- Carries an underwater flash light at each end, far out from the cameras in the middle. 30 a year.
- Datum: the vehicle's middle plane; x along the bar.
- It lies in 14.2 mm bores of two skid plates, x 140 to 150 on each side. Collars on their inner faces are bored 14.1 mm.
- Light clamps are centred at x ±467 and are 32 mm wide. Their 14.3 mm sockets end at x ±479.
- At each clamp's centre an M4 stop screw comes from aft, must find a thread inside the bar and stands 4.5 mm out of its front.
- Worst load: a 100 N knock at a light's outer end, x = 533, without lasting bend.
- Open to sea water down to 300 m; it must fill and drain.

The knock acts 383 mm beyond the skid plate and bends the bar by 38.3 N m. A 14 mm tube with a 2 mm wall has a section modulus of 199 mm³ and sees 192 MPa. 6061-T6 yields at about 240 MPa. With a 1 mm wall the stress would be 309 MPa and the bar would stay bent.

The 10 mm bore also takes a standard 10 mm barrel nut at each end. The stop screw reaches it through a 4.1 mm cross hole at x ±467, so no thread is cut in the thin wall.

The bar is 958 mm long and reaches both socket ends. Since nuts and sockets close its ends, a 2.5 mm hole in the aft wall at x ±443, just inboard of each clamp, lets it flood. It therefore never carries depth pressure. Both holes lie at half height, so in a level bar at least a third of the 72 ml inside stays air at the surface and water on deck. Tilt the vehicle 10° sideways while it floats or hangs by its handle: one hole then stands 154 mm above the other, and all but a few millilitres get out. Don't tilt it standing on deck, where it would lean its weight on the bar's end after 1°.

Drawn tube needs only sawing and drilling in a jig. Hard anodising protects it against sea water, but the points of the lock screws in clamps and collars dent the alloy and crack the coat. Put these screws in with a sealing thread-locker, not grease, which would let them work loose, and look for pitting there at each service.

CAD program (CadQuery, mm):

```python
"""Lower bar: z runs along it (the brief's x), x points aft and y up; z = 0 is the vehicle's middle plane."""

import cadquery as cq

BAR_D = 14
BAR_WALL = 2
LOWER_CLAMP_X = 467
CLAMP_SOCKET = 12
STOP_HOLE = 4.1
FLOOD_HOLE, FLOOD_INSET = 2.5, 24
SIDES = (1, -1)

clamp_x = LOWER_CLAMP_X
half = clamp_x + CLAMP_SOCKET

bar = (
    cq.Workplane("XY", origin=(0, 0, -half))
    .circle(BAR_D / 2)
    .circle(BAR_D / 2 - BAR_WALL)
    .extrude(2 * half)
)

stop_holes = (
    cq.Workplane("YZ")
    .pushPoints([(0, side * clamp_x) for side in SIDES])
    .circle(STOP_HOLE / 2)
    .extrude(BAR_D, both=True)
)

# they flood the bar from aft
flood_holes = (
    cq.Workplane("YZ")
    .pushPoints([(0, side * (clamp_x - FLOOD_INSET)) for side in SIDES])
    .circle(FLOOD_HOLE / 2)
    .extrude(BAR_D)
)

result = bar.cut(stop_holes).cut(flood_holes)
```
